- Closes the bottom of a drive housing, carries its circuit board and stands on a steel base.
- Datum: centre of the joint with the shell above; +y is the rear. The base lies at z = -5.5.
- Shell: outline 98 x 87 mm, R15, 2.5 mm wall, a 9 mm wide, 2.5 mm deep groove at the front. Two 2.9 x 9.5 mm screws come through its rear wall at x = -24 and 20, z = 4.
- Base, 2 mm thick: 2.9 x 9.5 mm screws from below at (-35, ±30) and (30, 0).
- Motor bracket: stands on the base itself, from x = -44.8 to -4.8, y = ±21, and rises at x = -44.8.
- Circuit board: 46 x 64 x 1.6 mm centred at x = 20, holes on 38 x 56 mm, 2.9 x 9.5 mm screws; soldered leads below.
- Load: the housing's weight, and part of the rotator's 23 N when it is lifted by the shell and the base's far end. Wiped with ethanol.
- Quantity: 1,000 a year.

Bosses, lugs and a locating lip in one thin piece make this an ABS moulding. A 2.5 mm floor lies level with the joint, and a skirt goes down 5.5 mm to the base. The hollow underneath keeps the walls even. The skirt's lower part leans in 10 degrees.

A 42 x 46 mm window lets the motor bracket stand on steel, so the plastic carries no drive load. A lip 3 mm high locates the shell with 0.2 mm of play. It is left out beside the bracket, whose face at x = -44.8 would touch it.

Four 7.5 mm bosses raise the board clear of its leads. Three more run down to the base for the screws from below. All have 2.4 mm pilot holes, 8.5 mm deep, so no screw bottoms. Two rear lugs, 7 mm high, take the shell's screws. They are cored from below against sink marks, and their cross holes need the mould's one side core.

The part in FreeCAD (millimetres):

```python
"""Tray."""

from math import radians, tan
import FreeCAD as App
import Part
from FreeCAD import Vector

PILOT = 2.4
UNIT_L = 98
UNIT_W = 87
UNIT_R = 15
WALL = 2.5
DRAFT = 1
TRAY_H = 5.5
STEP = 2.5
GROOVE_FOOT = 9
GROOVE_R = 0.005  # all but sharp, grows with the draft
INSIDE_R = 0.8
BOSS_D = 6
BOSS_H = 7.5
BOSS_HOLE_L = 8.5
MAIN_X = 20
MAIN_HOLES = (38, 56)
LUG_XS, LUG_Z, LUG_SIZE = (-24, 20), 4, (6, 7, 7)
TRAY_BAND, TRAY_DRAFT = 2, 10
LIP_H, LIP_T, LIP_PLAY = 3, 1.5, 0.2
TRAY_WINDOW_X, TRAY_WINDOW = -24.5, (42, 46)
TRAY_SCREWS, TRAY_BOSS_H = [(-35, -30), (-35, 30), (30, 0)], 4.5


def rim(part, d, z):
    return [e for e in part.Edges if isinstance(e.Curve, Part.Circle)
            and abs(e.Curve.Radius - d / 2) < 0.01 and abs(e.Curve.Center.z - z) < 0.01]


def rounded_rectangle(length, width, r, center, notch=()):
    """Wire around center; the notch's points go into the low side, from left to right."""
    x, y = length / 2 - r, width / 2 - r
    arcs = [Part.makeCircle(r, center + Vector(px, py, 0), Vector(0, 0, 1), a, a + 90)
            for px, py, a in ((x, -y, 270), (x, y, 0), (-x, y, 90), (-x, -y, 180))]
    edges = []
    for i, arc in enumerate(arcs):
        points = [arc.Vertexes[-1].Point, arcs[(i + 1) % 4].Vertexes[0].Point]
        if i == 3:
            points[1:1] = notch
        edges += [arc] + Part.makePolygon(points).Edges
    return Part.Wire(edges)


def tray_outline(inset, z):
    x, low = GROOVE_FOOT / 2 + inset, -UNIT_W / 2 + inset
    notch = [Vector(-x, low, z), Vector(-x, low + STEP, z), Vector(x, low + STEP, z), Vector(x, low, z)]
    return rounded_rectangle(UNIT_L - 2 * inset, UNIT_W - 2 * inset, UNIT_R - inset, Vector(0, 0, z), notch)


def drafted(length, width, r, center, height, grow):
    """Rounded block whose sides move out by grow over its height."""
    foot = rounded_rectangle(length, width, r, center)
    head = rounded_rectangle(length + 2 * grow, width + 2 * grow, r + grow, center + Vector(0, 0, height))
    return Part.makeLoft([foot, head], True, True)


def drafted_box(length, width, height, center):
    """Sharp block that narrows upwards by the draft."""
    x, y, d = length / 2, width / 2, height * tan(radians(DRAFT))
    block = Part.makeWedge(-x, 0, -y, -y + d, -x + d, x, height, y, y - d, x - d)
    block.rotate(Vector(0, 0, 0), Vector(1, 0, 0), 90)
    block.translate(center)
    return block


LUG_Y = UNIT_W / 2 - WALL


def lug_holes():
    return [Part.makeCylinder(PILOT / 2, LUG_SIZE[1], Vector(x, LUG_Y, LUG_Z), Vector(0, -1, 0)) for x in LUG_XS]


band = Part.Face(tray_outline(0, -TRAY_BAND)).extrude(Vector(0, 0, TRAY_BAND))
inset = (TRAY_H - TRAY_BAND) * tan(radians(TRAY_DRAFT))
foot = Part.makeLoft([tray_outline(inset, -TRAY_H), tray_outline(0, -TRAY_BAND)], True, True)
tray = band.fuse(foot).removeSplitter()

depth = TRAY_H - WALL
shift = depth * tan(radians(DRAFT))
room = drafted(UNIT_L - 2 * WALL, UNIT_W - 2 * WALL, UNIT_R - WALL, Vector(0, 0, -TRAY_H), depth, -shift)
groove = drafted(GROOVE_FOOT + 2 * WALL, 2 * (STEP + WALL), GROOVE_R, Vector(0, -UNIT_W / 2, -TRAY_H), depth, shift)
tray = tray.cut(room.cut(groove)).removeSplitter()
tray = tray.makeFillet(INSIDE_R, [e for e in tray.Edges if abs(e.CenterOfMass.z + WALL) < 0.01])

lip = Part.Face(tray_outline(WALL + LIP_PLAY, 0)).extrude(Vector(0, 0, LIP_H))
lip = lip.cut(Part.Face(tray_outline(WALL + LIP_PLAY + LIP_T, 0)).extrude(Vector(0, 0, LIP_H)))
# no lip beside the bracket
lip = lip.cut(Part.makeBox(UNIT_R, TRAY_WINDOW[1], LIP_H, Vector(-UNIT_L / 2 - UNIT_R / 2, -TRAY_WINDOW[1] / 2, 0)))
tray = tray.fuse(lip).removeSplitter()

lug_mid = LUG_Y - LUG_SIZE[1] / 2
tray = tray.fuse([drafted_box(*LUG_SIZE, Vector(x, lug_mid, 0)) for x in LUG_XS]).removeSplitter()
tray = tray.cut([drafted_box(2.5, 3.5, WALL + 1, Vector(x, lug_mid, -WALL)) for x in LUG_XS])

main_holes = [(MAIN_X + i * MAIN_HOLES[0] / 2, j * MAIN_HOLES[1] / 2) for i in (-1, 1) for j in (-1, 1)]
boss_foot = BOSS_D / 2 + BOSS_H * tan(radians(1))
tray = tray.fuse([Part.makeCone(boss_foot, BOSS_D / 2, BOSS_H, Vector(x, y, 0)) for x, y in main_holes]).removeSplitter()
tray = tray.makeFillet(INSIDE_R, rim(tray, 2 * boss_foot, 0))
hole_end = PILOT / 2 - BOSS_HOLE_L * tan(radians(0.6))
tray = tray.cut([Part.makeCone(hole_end, PILOT / 2, BOSS_HOLE_L, Vector(x, y, BOSS_H - BOSS_HOLE_L)) for x, y in main_holes])

# the bracket's foot stands on the base
window = Part.Face(rounded_rectangle(*TRAY_WINDOW, 2, Vector(TRAY_WINDOW_X, 0, -TRAY_H)))
tray = tray.cut(window.extrude(Vector(0, 0, TRAY_H)))

# bosses for the screws from the base
boss_r = BOSS_D / 2 + 0.5
bosses = []
for x, y in TRAY_SCREWS:
    bosses.append(Part.makeCone(boss_r, boss_r - TRAY_BOSS_H * tan(radians(DRAFT)), TRAY_BOSS_H, Vector(x, y, 0)))
    bosses.append(Part.makeCone(boss_r - shift, boss_r, depth, Vector(x, y, -TRAY_H)))
tray = tray.fuse(bosses).removeSplitter()
tray = tray.cut([Part.makeCone(PILOT / 2, hole_end, BOSS_HOLE_L, Vector(x, y, -TRAY_H)) for x, y in TRAY_SCREWS])
tray = tray.cut(lug_holes())

result = tray.removeSplitter()
Part.show(result)
```
